- Keeps fingers and clothing out of a small sensor belt on the inner side of a joint.
- Datum: joint axis; z = 0 at the output arm's face, outboard positive; y along the upper link; angles from y toward x.
- Belt and pulley: lowest edge at z 0.7, reaching out at 45°.
- Turning disc: 45 mm radius, z −1.5 to 0.
- Fixed link lug: its edge is at x 22.5, and it starts at z 7.2. The link screwed under it reaches down past z −1.3; its edge is at x 17.5 and its end at y 46.
- Cover: egg-shaped rim at z 0.8, 51 mm from the axis on its round part and 77 mm at 45°. Two posts at (51.5, 12.6) and (28.5, 62) end at z 0.2 and take 2.9 mm screws.
- Used on left and right joints. 180 a year.

What has to be closed is a crescent between the turning disc and the cover's rim. A flat plate does it, and when turned over it fits the other hand, so one part serves all joints.

It is laser-cut from 1.5 mm acetal sheet. On the posts it lies from z −1.3 to 0.2, which leaves 0.5 mm to the belt. The inner edge has a 45.6 mm radius, 0.6 mm clear of the disc. If a knock pushes them together, acetal slides without seizing.

The outer edge follows the cover's rim, and the straight side follows the link at x 18, 0.5 mm clear of it. The far end is cut at 84°, past the belt's reach. A side that followed the lug would stop too soon: the lug lies higher, and between the plate, the disc and the link a gap about 7 mm wide would leave 7 mm of the belt bare to cloth and fingertips. Where y is under 45.5 the plate runs on to x 14, past the link's end; there the belt is already under the disc. Two 3.2 mm holes, one near each end, hold the plate flat.

CAD program (CadQuery, mm):

```python
"""Belt guard. Drawn from z = 0 up; on the joint it lies 1.3 lower."""

import math
import cadquery as cq

BAR_W, SEAT_START = 35, 46  # the link's width, and the y of its end
LUG_END = 92
POT_ANGLE = 45
HUB_GUARD_R = 45
COVER_ROWS = [(0.8, 51.2, 1), (11, 51.2, 1), (21, 51, 0.99), (31, 50.6, 0.88), (41, 49.9, 0.62), (51, 49.1, 0.32), (61, 48.3, 0.1), (71, 47.6, 0.01), (82, 47, 0)]
EGG = [(50, 0, 27), (53, POT_ANGLE, 24)]  # distance, angle and radius of its two lobes
GUARD_T = 1.5
GUARD_SCREWS = [(51.5, 12.6), (28.5, 62)]
GUARD_SECTOR = (10, 84)  # the first angle lies clear of the straight side
GUARD_GAP, GUARD_TIP_X = 0.5, 14  # play to the link; the guard runs on below the link's end
BOARD_HOLE_D = 3.2


def sin(degrees):
    return math.sin(math.radians(degrees))


def cos(degrees):
    return math.cos(math.radians(degrees))


def polar(r, angle):
    return r * sin(angle), r * cos(angle)


def panel(x0, x1, y0, y1):
    return cq.Workplane("XY").moveTo(x0, y0).rect(x1 - x0, y1 - y0, centered=False).extrude(GUARD_T)


def egg_points(radius, out):
    """The taut outline round the drum and its two lobes."""
    lobes = [((0, 0), radius), *[(polar(far * out, angle), radius + (r - radius) * out) for far, angle, r in EGG]]
    reach = [max(x * sin(a) + y * cos(a) + r for (x, y), r in lobes) for a in range(360)]
    return [polar(min(reach[(a + k) % 360] / cos(k) for k in range(-60, 61)), a) for a in range(180, 540, 10)]


points = egg_points(*COVER_ROWS[0][1:])
egg = (
    cq.Workplane("XY")
    .spline(points, periodic=True, parameters=list(range(len(points) + 1)), makeWire=True)
    .extrude(GUARD_T)
)
sector = (
    cq.Workplane("XY")
    .polyline([(0, 0), *[polar(2 * LUG_END, a) for a in (GUARD_SECTOR[0], POT_ANGLE, GUARD_SECTOR[1])]])
    .close()
    .extrude(GUARD_T)
)

result = (
    egg.intersect(sector)
    .cut(cq.Workplane("XY").circle(HUB_GUARD_R + 0.6).extrude(GUARD_T))
    .cut(panel(-LUG_END, BAR_W / 2 + GUARD_GAP, SEAT_START - GUARD_GAP, 2 * LUG_END))
    .cut(panel(-LUG_END, GUARD_TIP_X, 0, 2 * LUG_END))
    .cut(cq.Workplane("XY").pushPoints(GUARD_SCREWS).circle(BOARD_HOLE_D / 2).extrude(GUARD_T))
)
```
